- This piece ends the shoulder tube of a serving robot's inner frame. A removable arm that holds up the tray bolts to it.
- Datum: the tube's axis. The tube is steel, 32 mm outside, and butts square against the inner face.
- The arm's flange is 6 mm thick and has four 6.6 mm holes on a 50 mm circle, at 45 degrees to the arm's direction. Its M6 x 14 screws enter from outside.
- A 5 mm dowel, tight in the arm, stands 6 mm out of it, 25 mm from the axis on the side away from the arm's run.
- A 16 mm sleeve on the axis centres the arm.
- Load: up to 65 Nm about the axis.
- The flange stands inside the body's shell, its outer face about 4 mm short of the wall. The arm's flange, 66 mm across, meets it through a 76 mm hole in that wall, which may shift by 3 mm. The back of this piece cannot be reached.
- 240 a year.

With no access behind, the screws need threads in the flange itself. Fourteen millimetres of screw less the arm's 6 mm leave 8 mm, so the flange is 8 mm thick and the whole thread is used.

It is mild steel because it is welded to a steel tube. A laser cuts the disc; the M6 holes are then tapped and the dowel hole reamed.

The 50 mm circle leaves 6 mm between the tube and the edge of each thread for the weld. An outside diameter of 66 mm leaves 5 mm of metal beyond the threads and matches the arm's flange, which has (76 − 66) / 2 = 5 mm of room in the shell's hole, more than the hole's 3 mm of shift.

Friction under the four screws carries the moment. If it slipped, the dowel would take 65 / 0.025 = 2,600 N. Its hole is 5.1 mm, a slip fit, since the dowel is tight in the arm. The centre bore is 16 mm for the sleeve.

The model, in FreeCAD:

```python
"""Shoulder flange."""

import math
import FreeCAD as App
import Part
from FreeCAD import Vector

FLANGE_D = 66
FLANGE_PCD = 50
FLANGE_T = 8
FLANGE_BORE = 16
DOWEL_SLIP = 5.1


def sind(a):
    return math.sin(math.radians(a))


def cosd(a):
    return math.cos(math.radians(a))


def circle_of(d, count, start=0):
    return [(d / 2 * cosd(start + 360 * k / count), d / 2 * sind(start + 360 * k / count)) for k in range(count)]


def round_holes(body, height, *groups):
    """Cuts groups of (diameter, centres) through the body."""
    holes = [Part.makeCylinder(d / 2, height, Vector(x, y, 0)) for d, centres in groups for x, y in centres]
    return body.cut(holes)


thickness = FLANGE_T
middle_hole = FLANGE_BORE
screw_hole = 6
dowel_hole = DOWEL_SLIP

flange = Part.makeCylinder(FLANGE_D / 2, thickness)
result = round_holes(
    flange,
    thickness,
    (middle_hole, [(0, 0)]),
    (screw_hole, circle_of(FLANGE_PCD, 4, 45)),
    (dowel_hole, [(-FLANGE_PCD / 2, 0)]),
)
Part.show(result)
```
